A battery box of about 24 kg trails behind a skate on two hinge pins. This is the chassis half of one hinge. Datum: the pin's axis.

- Pin: Ø10, level and crosswise.
- Chassis rear plate: 10 mm thick, its outer face 13 mm in front of the pin.
- Box wall: 13 mm behind the pin when level.
- The box's own two ears leave a 12 mm gap for this part.
- The box must swing at least 10° up and down, then stop firmly without extra parts.
- Worst load: the skate hangs from a crane and the box droops on its stops. Its weight acts 143 mm behind the pins, shared by two hinges.
- A ledge lies 15.1 mm below the pin; stay above it.
- 600 a year, welded by a busy shop.

The stop can be cut into the lug itself. The head has a 15 mm radius, with a flat 11.2 mm from the pin on the box side. When the box swings, its wall meets a corner of that flat after 11.8°.

Hanging, each hinge carries 235 N × 143 mm / 2 = 17 N m. The corner touches 7.5 mm above or below the pin, so the force there is about 2.2 kN. On a 10 mm pin in 10 mm plate that is 22 MPa.

I laser-cut it from 10 mm S355, which leaves 1 mm of play each side between the box's ears. The hole is 10.3.

The lug reaches 30 mm from the pin: 13 to the rear plate, 10 through it and 7 beyond. Its tail, from the plate's outer face on, is 24 mm high. A slot in the plate then holds the lug's height and angle, and the weld goes behind, clear of the hinge.

The slot doesn't set the depth. With 24 mm all the way to the head, the lug can slide in about 4 mm too far before its round head meets the plate, and the pin then sits that much too close. So the lug is 28 mm high from the pin to 13 mm in front of it, and two 2 mm shoulders rest on the plate's outer face; they stay 1.1 mm above the ledge.

The part in OpenSCAD (millimetres):

```openscad
// Chassis lug, drawn lying flat: the pin's axis is z, +x points to the box and +y is up; one face lies at z = 0.

$fn = 96;

PLATE = 10;
HITCH_GAP = 26;
LUG_H = 24;
SHOULDER_H = 28;
LUG_R = 15;
LUG_END = 11.2;
LUG_TAIL = 7;
HITCH_HOLE = 10.3;

root = HITCH_GAP / 2 + PLATE + LUG_TAIL;
thick = PLATE;
eps = 0.01;

module lug_profile() {
    difference() {
        union() {
            difference() {
                circle(r = LUG_R);
                translate([LUG_END, -LUG_R - eps])
                    square([LUG_R - LUG_END + eps, 2 * (LUG_R + eps)]);
            }
            translate([-root, -LUG_H / 2])
                square([root, LUG_H]);
            // its shoulders rest on the plate's outer face
            translate([-HITCH_GAP / 2, -SHOULDER_H / 2])
                square([HITCH_GAP / 2, SHOULDER_H]);
        }
        circle(d = HITCH_HOLE);
    }
}

linear_extrude(height = thick)
    lug_profile();
```
